The chain between a robot's two axles has a fixed centre distance and grows longer as it wears. This piece must press its upper run down to take up the slack.

- Chain: 06B, with plates 8.2 mm high and pins 13.5 mm long, running at up to 0.4 m/s either way.
- The piece hangs from a shelf on a vertical M8 set screw, in the chain's middle plane. The screw moves it down by 24 mm over the chain's life, and a 4 mm lock nut sits on top of the piece.
- With a new chain, 23 mm is free between the chain and the shelf's underside.
- The battery stands 20 mm beside the chain's middle.
- Force from the chain: about 200 N when new and up to 750 N when fully worn, at peak torque. On its steeper side the chain meets the piece at 8 degrees when new and about 30 when fully worn.
- It runs inside a closed tub, near grease.
- 400 a year.

A toothed idler would need a bearing and an axle. The chain runs slowly, so a plain slider will do. Acetal slides well on steel, stands grease and spares the chain: the shoe wears instead and is cheap to replace.

It is turned from rod, so it works at any angle on its screw and cannot be fitted the wrong way round. The diameter of 28 mm is about twice the pins' length and stays 6 mm clear of the battery. The height of 15 mm, with the 4 mm nut, fits the 23 mm gap.

The underside is a crown of 40 mm radius, 2.5 mm lower in the middle than at the rim. A new chain runs onto it gradually from either direction. The crown slopes by only 20 degrees at its rim, so a fully worn chain bears on the rim, and wear there is to be tested.

The M8 thread is blind and 9 mm deep. The lock nut bears on the top face, so the chain's push goes into the nut and not into plastic threads. Almost 3 mm of acetal remains below the drilled hole.

The part in FreeCAD (millimetres):

```python
"""Chain shoe. It bears on the edges of the chain's straight plates. The origin lies in the top face."""

import math
import FreeCAD as App
import Part
from FreeCAD import Vector

PITCH = {2: 0.4, 3: 0.5, 4: 0.7, 5: 0.8, 6: 1, 8: 1.25, 12: 1.75}
LEAD_IN = 0.5
SHOE_D = 28
SHOE_H = 15
SHOE_R = 40
SHOE_THREAD = 9
SHOE_DRILL = 11


def tapped(d, thread, drill):
    """A blind tapped hole that runs from the origin toward -z."""
    core = (d - PITCH[d]) / 2
    down = Vector(0, 0, -1)
    hole = Part.makeCylinder(d / 2, thread, Vector(0, 0, 0), down)
    bore = Part.makeCylinder(core, drill - thread, Vector(0, 0, -thread), down)
    tip = Part.makeCone(core, 0, core * math.tan(math.radians(20)), Vector(0, 0, -drill), down)
    return hole.multiFuse([bore, tip]).removeSplitter()


r, c = SHOE_D / 2, LEAD_IN
# The cylinder starts below the crown, which the sphere then cuts
piece = Part.makeCylinder(r, SHOE_H + 1, Vector(0, 0, -SHOE_H - 1))
piece = piece.makeChamfer(c, [e for e in piece.Edges if e.BoundBox.ZMin > -c])
piece = piece.common(Part.makeSphere(SHOE_R, Vector(0, 0, SHOE_R - SHOE_H)))
piece = piece.cut(tapped(8, SHOE_THREAD, SHOE_DRILL))

result = piece
Part.show(result)
```
